We store rock anchors in a rotating rack on each bolting head. At either end the rack's shaft is carried from a fixed tube that runs beside it. Design the carrier for one end; the same piece must fit both.

Origin: the shaft's axis. The fixed tube, 88.9 mm in diameter, runs parallel to it, 230 mm to the side and 280 mm below. At one end of the rack an index motor is bolted on, at the other a stub bearing. Both have a flange of 260 mm with four M12 bolts on a circle of 230 mm, at 45° to the horizontal, and a 60 mm shaft that passes through. On the inner side it holds a sheet cup of 320 mm outside diameter.

Each end bears 1.2 kN of weight, and the motor adds 400 N m. For roof anchors the head turns the rack upright, and the motor's end then bears the whole 2.4 kN, along the shaft. Rock may knock it. 480 a year.

A single plate can be flange, cup bottom and arm at once. A disc of 336 mm stands 8 mm outside the cup all round, which gives the weld a ledge. From it an arm tapers to an eye of 132 mm round the fixed tube, 362 mm away.

The plate is 15 mm thick, because the four M12 bolts are screwed straight into it, so that no nuts stand inside the cup. The middle hole is 100 mm, well clear of the 60 mm shaft.

With the rack lying, the eye sees 1.2 kN × 0.362 m + 0.4 kN m = 0.83 kN m. Across its hole of 90.2 mm that makes about 28 MPa. With the rack upright, the plate bends across its thickness, which is far harder on it: at the tube's near side, 2.4 kN × 0.318 m = 0.76 kN m. On a section of 135 × 15 mm that makes about 150 MPa, and the motor adds 9. S355 yields at 355 MPa, 2.2 times as much, and the rest is in hand for knocks. The arm must slide on the tube before it is welded, and 0.2 mm of play would be too little for that: a structural tube may be 1% oversize, or 89.8 mm, and would stick in a hole of 89.1 mm. The eye's hole is therefore 90.2 mm. The weld bridges the gap.

The outline is laser-cut and the bolt holes are tapped. Both ends use the same plate.

CAD program (CadQuery, mm):

```python
"""Magazine arm."""

import math
import cadquery as cq

FRAME_Y = -230
SPINE_Z = 700
SPINE_D = 88.9
MAGAZINE_Z = 980
CUP_D = 320


def polar(r, angle, at=(0, 0)):
    return at[0] + r * math.cos(math.radians(angle)), at[1] + r * math.sin(math.radians(angle))


SPINE_PLAY = 1.3  # the tube may be 1% oversize
ARM_PLATE_T = 15

spine = (FRAME_Y, SPINE_Z - MAGAZINE_Z)
spine_r, hub_r = 66, 80

# The arm's sides are tangent to a circle round the spine and one round the hub
heading = math.degrees(math.atan2(-spine[1], -spine[0]))
lean = math.degrees(math.acos((spine_r - hub_r) / math.hypot(*spine)))

result = (
    cq.Workplane("YZ")
    .moveTo(*polar(hub_r, heading + lean))
    .lineTo(*polar(spine_r, heading + lean, spine))
    .threePointArc(
        polar(spine_r, heading + 180, spine),
        polar(spine_r, heading - lean, spine),
    )
    .lineTo(*polar(hub_r, heading - lean))
    .close()
    .extrude(ARM_PLATE_T)
    .moveTo(0, 0)
    .circle((CUP_D + 16) / 2)
    .extrude(ARM_PLATE_T)
    .pushPoints([spine])
    .circle((SPINE_D + SPINE_PLAY) / 2)
    .cutBlind(ARM_PLATE_T)
    .pushPoints([(0, 0)])
    .circle(100 / 2)
    .cutBlind(ARM_PLATE_T)
    .polarArray(230 / 2, 45, 360, 4)
    .circle(12 / 2)
    .cutBlind(ARM_PLATE_T)
)
```
